A see-through cover closes the rotor chamber of a bench centrifuge. Datum: rotor axis, bench at z = 0, front is −y.

1. It rests on the housing's top, an arc of 300 mm radius about y = −20, z = −179, over a 205 mm opening.
2. Tube caps reach z = 153 at 33 mm from the axis.
3. Hinge: 4 mm rod at y = 120, z = 93, through a fixed knuckle 52 mm wide and 13.4 mm across. The rod turns with the lid. A coil spring in the knuckle pushes the lid open with a leg of 1.4 mm wire at x = 18.3, which runs from y 121.7, z 96.4 to y 107.5, z 103.7 when the lid is shut.
4. At 115° open it meets housing ribs at x = ±26 to ±30.6, faced from y 123.8, z 88.6 to y 130.4, z 91.1.
5. Lock: a slot 21 × 7.5 mm at y = −111.75. A sprung hook at x = −4.5 reaches back to y = −112.3, underside z = 95; closing pushes it forward.
6. Shut, it holds a switch button at x = 3.4, y = −110.6 down to z = 88.5.
7. The lock takes a 50 N upward pull.

Yearly need: 3,000.

Transparent polycarbonate suits a cover that must be seen through and take knocks, and moulding gives dome, lugs and latch in one piece. The dome is part of a sphere of 128 mm radius with a 3 mm wall. It clears the tube caps by 14 mm, and its rim is cut to the housing's arc.

A tongue 16 mm wide and 2.8 mm thick goes down through the slot to z = 88.5, where it presses the switch. Its barb stands out 2.5 mm with its top at z = 94, so it lies 2.2 mm under the hook with 1 mm of play. The barb's 45° underside pushes the hook aside on closing. At 50 N the tongue bends at 50 × 3.9 / 21 = 9 MPa.

Each hinge lug has two 4.2 mm gussets instead of a solid block, which keeps the walls alike; the inner gussets meet the stop ribs. The right bore is 3.98 mm and grips the rod; the left is 4.1 mm.

CAD program (FreeCAD, mm):

```python
"""Lid."""

from math import cos, radians, sin, sqrt, tan
import FreeCAD as App
import Part
from FreeCAD import Vector

DECK_R, DECK_CENTRE = 300, (-20, -179)  # the top is an arc, seen from the side
SLOT_SIZE = (21, 7.5)
DOME_R, DOME_Z, LID_WALL = 128, 47.5, 3
GUARD_R, GUARD_Z = 99, 117
HINGE_Y = 120
HINGE_Z = 93
ROD_D = 4
ROD_PLAY = 0.1
ROD_GRIP = 0.02
KNUCKLE_R = 6.7
LUG_R, LUG_X, LUG_W, RIB, GUSSET_SLOPE = 5.5, 26.4, 13, 4.2, 44
LUG_UNDER = 235  # where the lug's round underside ends, from +y toward +z
TONGUE_W, TONGUE_Y, TONGUE_T, TONGUE_Z = 16, -112, 2.8, 88.5
BARB, BARB_Z = 2.5, 94
RAMP = 45
COIL_WIRE, COIL_R, COIL_PITCH, COIL_X = 1.4, 3.8, 1.47, -1.5
DECK_LEG_ANGLE = 159.5
LID_LEG_ANGLE = 153
COIL_ANGLE = 13 * 360 + 180 + LID_LEG_ANGLE - DECK_LEG_ANGLE
LID_LEG_X = COIL_X + COIL_PITCH * COIL_ANGLE / 360


def polar(r, angle, origin=(0, 0)):
    return origin[0] + r * cos(radians(angle)), origin[1] + r * sin(radians(angle))


def extrude_x(points, start, end, arc=None):
    """Extrudes a (y, z) outline along x; an arc through three points may close it."""
    outline = [Vector(start, y, z) for y, z in points]
    if arc:
        edges = Part.makePolygon(outline).Edges
        edges.append(Part.Arc(*[Vector(start, y, z) for y, z in arc]).toShape())
        wire = Part.Wire(edges)
    else:
        wire = Part.makePolygon(outline + outline[:1])
    return Part.Face(wire).extrude(Vector(end - start, 0, 0))


def extrude_y(points):
    """Extrudes an (x, z) outline along y, past the whole lid."""
    outline = [Vector(x, -2 * HINGE_Y, z) for x, z in points]
    return Part.Face(Part.makePolygon(outline + outline[:1])).extrude(Vector(0, 4 * HINGE_Y, 0))


def hinge_bore(d, start, end):
    return Part.makeCylinder(d / 2, end - start, Vector(start, HINGE_Y, HINGE_Z), Vector(1, 0, 0))


def ball(r):
    dome = Part.makeSphere(r, Vector(0, 0, DOME_Z), Vector(0, 0, 1), 0, 90, 360)
    dome.rotate(Vector(0, 0, 0), Vector(0, 0, 1), 90)  # seam toward the hinge
    return dome


def deck():
    """All that lies under the deck's arc."""
    return Part.makeCylinder(DECK_R, 400, Vector(200, *DECK_CENTRE), Vector(-1, 0, 0))


def lid_notch():
    """Clears the knuckle; a slit in it seats the spring's leg."""
    r = KNUCKLE_R + 0.8
    left, right = (HINGE_Y - r, HINGE_Z), (HINGE_Y + r, HINGE_Z)
    room = extrude_x([left, (HINGE_Y - r, HINGE_Z - 10), (HINGE_Y + r, HINGE_Z - 10), right],
                     -LUG_X, LUG_X, arc=[right, (HINGE_Y, HINGE_Z + r), left])
    top = polar(COIL_R + COIL_WIRE / 2, LID_LEG_ANGLE - 90, (HINGE_Y, HINGE_Z))
    slit = extrude_x([top, polar(20, LID_LEG_ANGLE, top), (HINGE_Y - 16, HINGE_Z - 5), (HINGE_Y, HINGE_Z - 5)],
                     LID_LEG_X - 1.3, LID_LEG_X + 1.3)
    return room.fuse(slit).removeSplitter()


outside, inside, below, notch = ball(DOME_R), ball(DOME_R - LID_WALL), deck(), lid_notch()
pin = HINGE_Y, HINGE_Z
heel = polar(LUG_R, 90 - GUSSET_SLOPE, pin)

lug = extrude_x([pin, heel, polar(40, 180 - GUSSET_SLOPE, heel), (HINGE_Y - 24, HINGE_Z)], LUG_X, LUG_X + LUG_W)
middle, half = LUG_X + LUG_W / 2, LUG_W / 2 - RIB
flare = 40 * tan(radians(0.6))
lug = lug.cut(extrude_y([(middle - half + flare, HINGE_Z), (middle + half - flare, HINGE_Z),
                         (middle + half, HINGE_Z + 40), (middle - half, HINGE_Z + 40)]))  # leaves two gussets
under = polar(LUG_R, LUG_UNDER, pin)
over = HINGE_Y - sqrt(LUG_R**2 - 1.5**2), HINGE_Z + 1.5
eye = extrude_x([over, (HINGE_Y - 14, HINGE_Z + 1.5), (HINGE_Y - 14, HINGE_Z), under],
                LUG_X, LUG_X + LUG_W, arc=[under, (HINGE_Y + LUG_R, HINGE_Z), over])
lug = lug.fuse(eye).removeSplitter()
side = LUG_X + LUG_W
lug = lug.cut(extrude_y([(side, HINGE_Z), (side, HINGE_Z + 40), (side - 0.4, HINGE_Z + 40)]))  # draft

# room for the rim to swing
lid = outside.cut(Part.makeBox(DOME_R, 9, 10, Vector(-DOME_R / 2, HINGE_Y - 4.5, HINGE_Z - 10)))
lid = lid.fuse(lug).fuse(lug.mirror(Vector(0, 0, 0), Vector(1, 0, 0))).removeSplitter()
lid = lid.cut(inside).cut(below)

# guard ring
ring = [Vector(GUARD_R - 2, 0, GUARD_Z), Vector(GUARD_R, 0, GUARD_Z), Vector(GUARD_R + 0.2, 0, 126), Vector(GUARD_R - 2.3, 0, 129)]
guard = Part.Face(Part.makePolygon(ring + ring[:1])).revolve(Vector(0, 0, 0), Vector(0, 0, 1), 360)
lid = lid.fuse(guard).removeSplitter()

# hooked tongue
back, ramp = TONGUE_Y + TONGUE_T, (BARB + 0.3) / tan(radians(RAMP))
tongue = extrude_x([(back, 111), (TONGUE_Y, 108), (TONGUE_Y, BARB_Z), (TONGUE_Y - BARB, BARB_Z), (TONGUE_Y - BARB, TONGUE_Z + ramp),
                    (TONGUE_Y + 0.3, TONGUE_Z), (back - 0.3, TONGUE_Z)], -TONGUE_W / 2, TONGUE_W / 2)
lid = lid.fuse(tongue).removeSplitter()

# its root
root_x, root_y = SLOT_SIZE[0] - 1.5, TONGUE_T + 1.4
root = Part.makeBox(root_x, root_y, 6.5, Vector(-root_x / 2, TONGUE_Y + 0.9 - root_y / 2, 103))
lid = lid.fuse(root).removeSplitter()

lid = lid.cut(notch)
lid = lid.cut(hinge_bore(ROD_D + ROD_PLAY, -LUG_X - LUG_W, -LUG_X))
lid = lid.cut(hinge_bore(ROD_D - ROD_GRIP, LUG_X, LUG_X + LUG_W))

result = lid.removeSplitter()
Part.show(result)
```
